Users pull a transfer chamber's outer door open by this upright, the free edge of the door's frame. It carries the handle and the magnets that keep the door shut.

All sizes run from mid-length, the outer edge and the front face:
- 280 mm between corner pieces, whose bonded legs are 16.7 x 8.7 mm and reach 22 mm inside with 0.15 mm all round.
- A 3 mm pane in edging that seals at 7 mm width, mid-plane 5 mm back; 12 mm of cover from 20 mm inward.
- Bow handle on the front: M4 threads at ±48 mm, 10 mm inward. Button-head screws, 8 mm long with 7.6 mm heads, enter from behind.
- Two magnets, 8 mm across and 10 mm long, at ±92 mm and 6 mm inward. They act on steel plates at the back with 12 N each. The stile rests on the plates; the magnets must not.
- Seal tape on the back, 13 to 20 mm inward.
- Hand pull 30 N. 200 a year.

An extruded 6063-T6 bar gives the socket, groove and seal face in one section: a 20 x 12 mm tube, 1.5 mm thick, with two 12 mm lips 7 mm apart. It is sawn to 280 mm, drilled and anodised.

The depth of 12 mm suits the magnets. Each enters through an 8.1 mm hole in the back and stands on the far wall, glued in against the pull of its plate, so its face ends 12 - 1.5 - 10 = 0.5 mm below the surface. The bar lands on the steel plates and the brittle magnets never do.

For the handle, 8.5 mm holes in the back let the screw heads through. They bear inside on the front wall, round 4.5 mm holes, and 6.5 mm of screw remains for the handle. The hand's pull therefore goes into the front wall and does not crush the tube. The access holes run 1.25 mm under the edge of the seal tape, which bridges them. All holes stay clear of the corner legs.

CAD program (build123d, mm):

```python
"""Outer door stile."""

from build123d import *

CORE, LIP, DOOR_T, EDGE_R = 20, 12, 12, 1.5
WALL, GROOVE = 1.5, 7
FACE = CORE + LIP
CH_H = 320
FIX_LINE, HANDLE_LINE = 6, 10  # magnets and handles, from the edge
HANDLE_PITCH = 96
MAGNET_D = 8
DOOR_MAGNETS = (-92, 92)
CLEAR_M4 = 4.5
HEAD_M4 = 8.5
Y = Vector(0, 1, 0)
Z = Vector(0, 0, 1)
LOW = (Align.CENTER, Align.CENTER, Align.MIN)


def row(x, y, way, places, d, depth=2 * WALL):
    return [(Vector(x, y, z), way, d, depth) for z in places]


def pairs(centres, pitch):
    return [c + side * pitch / 2 for c in centres for side in (-1, 1)]


def handle_holes(centre):
    """The screw heads pass through the back wall and bear on the front one."""
    ends = pairs([centre], HANDLE_PITCH)
    return row(HANDLE_LINE, DOOR_T, -Y, ends, HEAD_M4) + row(HANDLE_LINE, 0, Y, ends, CLEAR_M4)


def magnet_holes(places):
    return row(FIX_LINE, DOOR_T, -Y, places, MAGNET_D + 0.1)


def lips(arm, depth=LIP):
    with BuildSketch() as sketch:  # the die rounds their tips to R0.4
        with Locations((arm, 0), (arm, WALL + GROOVE)):
            Rectangle(depth, WALL, align=Align.MIN)
    return sketch.sketch


def door_section():
    with BuildSketch() as sketch:
        with Locations((CORE / 2, DOOR_T / 2)):
            Rectangle(CORE, DOOR_T)
            Rectangle(CORE - 2 * WALL, DOOR_T - 2 * WALL, mode=Mode.SUBTRACT)
        fillet(vertices().group_by(Axis.X)[0], EDGE_R)
        add(lips(CORE))
    return sketch.sketch


def bar(section, length, notches=(), holes=()):
    with BuildPart() as part:
        extrude(section, length / 2, both=True)
        for way, end in notches:
            with Locations(way * CORE + Z * end * length / 2):
                Box(FACE, FACE, 2 * LIP if end else length, align=(Align.MIN, Align.MIN, Align.CENTER), mode=Mode.SUBTRACT)
        for mouth, way, d, depth in holes:
            with Locations(Plane(mouth, z_dir=way)):
                Cylinder(d / 2, depth, align=LOW, mode=Mode.SUBTRACT)
    return part.part


side = CH_H
holes = handle_holes(0) + magnet_holes(DOOR_MAGNETS)

result = bar(door_section(), side - 2 * CORE, holes=holes)
```
